The lift column of a mobile robot is open at the rear. It needs a removable panel there, which also carries two push buttons. Indoor use, 100 a year.

Datum: the column's centre line at floor level; x across, z up; mm.

- **Opening:** the column is 356 wide outside, from the deck at z = 383 to the cap at z = 1,590. Flat flanges run down both sides, from x = ±150 outwards.
- **Flange threads:** M4 at x = ±162, z = 470, 720, 970, 1,220 and 1,470.
- **Screw heads in the way:** 7.6 across and 2.2 high, on the flanges at x = ±162, z = 405 and 1,538.5.
- **Cap:** takes two 2.9 tapping screws through the panel, at x = ±120, z = 1,582.
- **Buttons:** stop at z = 1,350 and brake release at z = 1,270, both at x = 0. Each fits a 22.3 hole and is clamped by a nut from behind.

People will hit the stop button hard.

Everything the panel meets is flat, so a flat sheet fits without a bend. I laser cut it from 3 mm 5052-H32 and paint it silver. At 352 × 1,206 mm it weighs about 3.4 kg, which one person can lift off.

It stops 2 mm inside the column's sides, so its edges don't stand out past them. In height it has 1 mm of play: it runs from z = 383.5 to 1,589.5. If it filled the 1,207 mm between deck and cap exactly, paint alone could make it jam. Ten M4 button screws, 250 mm apart, hold it along both flanges. A blow on the stop button goes into the flanges on either side, not into the screws.

That blow sets the sheet's thickness. It spans 300 mm between the flanges, and 500 N in the middle makes 500 × 300 / 4 = 37,500 N mm. A strip as wide as the span, less both buttons' holes, has 255 × 3² / 6 = 383 mm³, so it sees about 98 MPa, and 5052-H32 yields at about 195. A 2 mm sheet has only 255 × 2² / 6 = 170 mm³ and would see about 220 MPa: it would stay dented. At 3 mm the panel stands 1 mm out past the cap's rear edge; its screws and the buttons' nuts still reach.

The four screw heads on the flanges would keep the sheet from lying flat, so it has 9 mm holes over them. Two 22.3 mm holes take the buttons, and two of 3.4 mm near the top let screws into the cap, which ties it to the panel.

CAD program (CadQuery, mm):

```python
"""Column back. x and z are the brief's; y runs to the rear, and the panel's outer face lies at y = 310."""

import cadquery as cq

DECK_Z, HEIGHT = 383, 1600
CLEARANCE = {2.9: 3.4, 4: 4.5}


def grid(us, vs):
    return [(u, v) for u in us for v in vs]


def both(v):
    return -v, v


PANEL_T = 3  # the panel, which takes the blows on the stop button
PLAY = 0.5  # to the deck and to the cap
COLUMN_REAR = 310
COLUMN_X = 178
RETURN_X = 150
CAP_BEVEL = 10
COVER_TOP = HEIGHT - CAP_BEVEL
SPINE_TOP = 1531
HEAD_PLATE_T = 15
BARS_AT = (DECK_Z + 22, SPINE_TOP + HEAD_PLATE_T / 2)
RETURN_X_MID = (RETURN_X + COLUMN_X) / 2 - 2
DOOR_SCREWS = grid(both(RETURN_X_MID), range(470, 1500, 250))
LID_SCREWS = [(x, COVER_TOP - 8) for x in both(120)]
STOP_AT, RELEASE_AT = (0, 1350), (0, 1270)
STOP_BUTTON = 22

cover = (
    cq.Workplane("XZ", origin=(0, COLUMN_REAR - PANEL_T, 0))
    .moveTo(0, (DECK_Z + COVER_TOP) / 2)
    .rect(2 * (COLUMN_X - 2), COVER_TOP - DECK_Z - 2 * PLAY)
    .extrude(-PANEL_T)
    .edges("|Y")
    .fillet(2)
    .pushPoints(DOOR_SCREWS)
    .hole(CLEARANCE[4])
    .pushPoints(grid(both(RETURN_X_MID), BARS_AT))
    .hole(9)
    .pushPoints([STOP_AT, RELEASE_AT])
    .hole(STOP_BUTTON + 0.3)
    .pushPoints(LID_SCREWS)
    .hole(CLEARANCE[2.9])
)

result = cover
```
